- Pivot of a lever that holds 119 kg of droppable ballast under a deep-sea lander. If it binds, the ballast stays on.
- The lever turns on two plastic bushes of 16 mm bore, between two fixed plates.
- The plates are 8 mm thick, 41 mm apart inside, with 16.2 mm holes.
- Load: 3.1 kN across the pin, the ballast in a 2.7 g snatch. Motion: one swing of 90° per dive.
- Silt and sea water; the bushes swell a little when soaked.
- The pin goes in from one side, with hand tools, and must not work loose.
- Four a year.

Free turning matters more here than strength. The shank is 15.8 mm, which leaves 0.2 mm in the bushes for silt and swelling. It is 57.2 mm long against 57 mm over the plates, so the washer and nut tighten on the shank's shoulder and never squeeze the plates on the lever.

As a bar loaded in its middle between the plates' centres, the pin sees 3.1 kN × 49 mm / 4 = 38 N m, or 98 MPa. Grade 2 titanium yields at 275 MPa and does not rust in place.

It is turned from bar. The 22 mm head is 5 mm thick and has two milled flats, 19 mm across, for a spanner. The other end is M12, 20 mm long, enough for a washer and a locking nut. A 3 mm relief behind the thread lets the die run out and the washer seat flat on the shoulder.

The model, in FreeCAD:

```python
"""Lever pin."""

import FreeCAD as App
import Part
from FreeCAD import Vector

PITCH = {2: 0.4, 3: 0.5, 4: 0.7, 5: 0.8, 6: 1, 8: 1.25, 10: 1.5, 12: 1.75, 16: 2, 20: 2.5}
LEVER_PIN_D = 16
SEAT_T, SEAT_GAP = 8, 41  # thickness of the two fixed plates, and the gap between them
SHEAVE_W = 14
SHEAVE_PIN_D = 12
PIN_PLAY, PIN_HEAD_T, PIN_RELIEF = 0.2, 5, 3  # play for silt and for soaked bushes
CHEEK_T = 8
CHEEK_GAP = 15
HOOK_PIN_D = 10


def groove(inner, outer, z, width):
    """A ring-shaped cut between two diameters, up from z."""
    base = Vector(0, 0, z)
    return Part.makeCylinder(outer / 2, width, base).cut(Part.makeCylinder(inner / 2, width, base))


def rims(part, d, *levels):
    """The round edges of that diameter at those heights."""
    return [e for e in part.Edges if isinstance(e.Curve, Part.Circle) and abs(e.Curve.Radius - d / 2) < 1e-3 and any(abs(e.Curve.Center.z - z) < 1e-3 for z in levels)]


PINS = {  # shank, its length, thread, its length
    "Lever pin": (LEVER_PIN_D, SEAT_GAP + 2 * SEAT_T + 0.2, 12, 20),
    "Sheave pin": (SHEAVE_PIN_D, SHEAVE_W + 0.5, 8, 28),
    "Hook pin": (HOOK_PIN_D, CHEEK_GAP + 2 * CHEEK_T + 0.2, 8, 14),
}


def pin_head_d(name):
    return PINS[name][0] + 6


def pin_relief_d(name):
    return round(PINS[name][2] - 1.4 * PITCH[PINS[name][2]], 1)


name = "Lever pin"

d, length, thread, threaded = PINS[name]
head = Part.makeCylinder(pin_head_d(name) / 2, PIN_HEAD_T)
shank = Part.makeCylinder((d - PIN_PLAY) / 2, length, Vector(0, 0, -length))
tail = Part.makeCylinder(thread / 2, length + threaded, Vector(0, 0, -length - threaded))
pin = head.multiFuse([shank, tail]).removeSplitter()
pin = pin.makeChamfer(1, rims(pin, thread, -length - threaded))
pin = pin.makeChamfer(0.3, rims(pin, d - PIN_PLAY, -length))
pin = pin.cut(groove(pin_relief_d(name), thread + 1, -length - PIN_RELIEF, PIN_RELIEF))
width, depth, height = d + 3, 2 * d, 4 * (length + threaded)
pin = pin.common(Part.makeBox(width, depth, height, Vector(-width / 2, -depth / 2, -height / 2)))

result = pin.removeSplitter()
Part.show(result)
```
